Fingers must not reach the three live upper jaws of a 690 V fuse switch when its lid is off, yet the fuse blades, 6 mm thick, must swing out forwards through the notches of four 1.5 x 23 x 30 mm steel arc plates a pole, which this part holds and which are pushed in from the terminal side. Each notch is open toward the link, 11 mm wide there and 8 mm at its end 70 mm out, and two 0.3 mm barbs on each long edge of a plate bite into its grooves. With heights from the mounting plate and distances up from the links' middle, poles are at 0 and ±57 mm, jaws fill 40 to 64 mm out and 70 mm high, the link bodies sweep a 143.5 mm radius about a pivot at -104 mm, height 57.5 mm, and 3.2 mm partitions stand at ±28.5 mm, 95 mm high as far as 46 mm out and 70.5 mm high to 74 mm. The base's floor lies at 3 to 5.5 mm with openings 77.7 to 81.4 mm either side and 55.8 to 70.2 mm out, and a terminal cover 69 mm high reaches in to 74.6 mm. Over each pole the cover has a cowl, 27 mm wide and 89.8 mm high, which starts 76.75 mm out and turns the arc's gas into the cable room. The shut lid leaves 92 mm over the poles beyond 44 mm out, 95 mm between them, and 88.25 mm under its fuse seats, which reach 44 mm out, and under its ribs, which run 22 to 25 mm either side of each pole.

This is an insulating hood beside an arc, so it is moulded in flame-retardant PA6-GF30 V0. Walls are 1.5 mm and the roof 2 mm.

Each blade slot is 6.5 mm wide at the jaw and 7.2 mm near the front, which passes the blade but not a fingertip. A short flare leads the blade in.

Over each jaw stands a chute 27 mm wide with four pairs of grooves, 3.5 mm apart, so 2 mm stays open between plates. The grooves taper: they are wide at the mouth and pinch only the plate's tip, so a plate starts easily and ends tight. One slide with three fingers forms all the chutes from the terminal side.

Fins 1.5 mm thick at the root continue the partitions between the chutes up to 94.5 mm, so hot gas does not bridge two poles there. Hooks with 0.8 mm barbs snap through the floor openings.

The model, in build123d:

```python
"""Upper guard: a hood with an arc chute over each jaw, which blows into a cowl of the terminal cover (the shroud)"""

from math import radians, tan
from build123d import *

PLAY = 0.25
DRAFT = 0.5
LEAN = tan(radians(DRAFT))
PITCH = 57
GAPS = (-PITCH / 2, PITCH / 2)
CUT = Mode.SUBTRACT
BLADE_T, BLADE_Z = 6, 50
BODY_Z = (BLADE_Z - 15, BLADE_Z + 38)
BASE_Y = 115
BASE_Z = 69
FLOOR_Z = (3, 5.5)
RIB = 2
PARTITION_T, PARTITION_STEPS = 3.2, ((BASE_Y - 0.5, 59.5), (74, 70.5), (46, 95))  # (reach, height), past the links' live end plates
JAW_Y = (47, 63.5)
GUARD_X, GUARD_Y, GUARD_Z, GUARD_T, SCREEN_T = 80.7, (41, 76.5), BLADE_Z + 23, 2, 1.5
PLINTH_Y, PLINTH_Z, LEAD_IN = 38, BODY_Z[0] - 1.5, 1.2
BLADE_SLOT_W = BLADE_T + 2 * PLAY
HOOK_Y, BARB, BARB_H = (56, 70), 0.8, 2.6
CHUTE_X, CHUTE_Y, CHUTE_Z, CHUTE_ROOM = 13.5, 45, 89.8, (73.2, 88)
PLATE_W = 23
PLATE_T = 1.5
PLATE_Y = (46.7, GUARD_Y[1])
THROAT_Y = 70
PLATE_PLAY = 0.1
PLATE_LEVELS = (74.5, 78, 81.5, 85)
APRON_Y = 74.6


def span(us, vs, mode=Mode.ADD, r=0):
    """A rectangle over two spans, with corners of radius r."""
    size = abs(us[1] - us[0]), abs(vs[1] - vs[0])
    with Locations((sum(us) / 2, sum(vs) / 2)):
        return RectangleRounded(*size, r, mode=mode) if r else Rectangle(*size, mode=mode)


def about(middle, width):
    return middle - width / 2, middle + width / 2


def both(half):
    return -half, half


def wider(pair, by):
    return pair[0] - by, pair[1] + by


def symmetric(half):
    """The corners of an outline, from those of its right half going up."""
    return [*half, *[(-x, y) for x, y in reversed(half)]]


def pad(xs, ys, zs, mode=Mode.ADD, draft=DRAFT):
    """A block that narrows from the first Z to the second."""
    root = Plane.XY.offset(zs[0])
    with BuildSketch(root) as plan:
        span(xs, ys)
    body = extrude(plan.sketch, abs(zs[1] - zs[0]), taper=draft, mode=Mode.PRIVATE)
    return add(body if zs[1] > zs[0] else body.mirror(root), mode=mode)


GUARD_SPREAD = (GUARD_Z - FLOOR_Z[1]) * LEAN
GUARD_FOOT = (GUARD_X + GUARD_SPREAD, wider(GUARD_Y, GUARD_SPREAD), FLOOR_Z[1])


def guard_body(inset, roof):
    """A guard's outside, or what lies inset within its walls; the plinth passes under the link."""
    x, ys, foot_z = GUARD_FOOT
    with BuildPart() as body:
        pad(both(x - inset), wider(ys, -inset), (foot_z, GUARD_Z - roof))
        pad(both(x - inset), (PLINTH_Y + inset, JAW_Y[0]), (foot_z, PLINTH_Z - inset))
    return body.part


def guard_passages():
    """The ways for the partitions, and for the shroud, whose apron slides under the guard's roof."""
    x, ys, foot_z = GUARD_FOOT
    with BuildPart() as passages:
        pad(both(x + 2), (APRON_Y - 0.9, ys[1] + 5), (foot_z, BASE_Z + PLAY))
        for gap in GAPS:
            pad(about(gap, PARTITION_T + 2 * PLAY), (PLINTH_Y - 5, PARTITION_STEPS[2][0] + PLAY), (foot_z, GUARD_Z))
    return passages.part


def blade_slots(top, reach):
    """Slots that lead the blades in and are too narrow for a fingertip to reach the jaws."""
    low, throat = BLADE_Z - 1.5, top - 1
    half = BLADE_SLOT_W / 2 + (throat - low) * LEAN
    with BuildPart() as slots:
        with BuildSketch(Plane.XZ), GridLocations(PITCH, 0, 3, 1):
            Polygon(*symmetric([(BLADE_SLOT_W / 2, low), (half, throat), (half + 0.9, top)]), align=None)
        extrude(amount=-reach)
    return slots.part


def guard_hood():
    """A hood over one row of jaws, open toward the terminals"""
    x, _, foot_z = GUARD_FOOT
    with BuildPart() as hood:
        add(guard_body(0, 0))
        chamfer(edges().group_by(Axis.Z)[-1].sort_by(Axis.Y)[:3], LEAD_IN)
        add([guard_body(SCREEN_T, GUARD_T), guard_passages()], mode=CUT)
        # Hooks that snap under the floor of the base
        with BuildSketch(Plane.XZ.offset(-HOOK_Y[1])):
            catch, tip = FLOOR_Z[0] - 0.05, FLOOR_Z[0] - BARB_H
            Polygon((x - SCREEN_T, foot_z), (x - SCREEN_T, tip), (x - 0.4, tip), (x + BARB, catch - 0.5),
                    (x + BARB, catch), (x, catch), (x, foot_z), align=None)
            mirror(about=Plane.YZ)
        extrude(amount=HOOK_Y[1] - HOOK_Y[0])
    return hood.part


mouth, root = Plane.XZ.offset(-PLATE_Y[1]), GUARD_Z - 1
with BuildPart() as groove:  # wide at its mouth; only its end pinches the plate's tip
    length = PLATE_Y[1] - PLATE_Y[0]
    with BuildSketch(Plane.YZ), Locations((PLATE_Y[0], 0)):
        ends = ((0, 0), (RIB, 0), (2 * RIB, PLATE_PLAY), (length, PLATE_PLAY + length * LEAN))
        Polygon(*[(y, -play) for y, play in ends], *[(y, PLATE_T + play) for y, play in ends[::-1]], align=None)
    extrude(amount=PLATE_W / 2 + PLATE_PLAY, both=True)
with BuildPart() as chute:
    pad(both(CHUTE_X), (CHUTE_Y, PLATE_Y[1]), (root, CHUTE_Z))
    with BuildSketch(mouth):
        span(both(PLATE_W / 2 - 1), CHUTE_ROOM)
    extrude(amount=PLATE_Y[1] - CHUTE_Y - SCREEN_T, taper=DRAFT, mode=CUT)
    with Locations(*[(0, 0, z) for z in PLATE_LEVELS]):
        add(groove.part, mode=CUT)
with BuildPart() as guard:
    add(guard_hood())
    with GridLocations(PITCH, 0, 3, 1):
        add(chute.part)
    add(blade_slots(CHUTE_Z, THROAT_Y + PLAY), mode=CUT)
    reach, height = PARTITION_STEPS[2]
    for gap in GAPS:  # fins carry the base's partitions on between the chutes
        pad(about(gap, SCREEN_T), (reach + PLAY, GUARD_Y[1] - 0.5), (root, height - 0.5))

result = guard.part
```
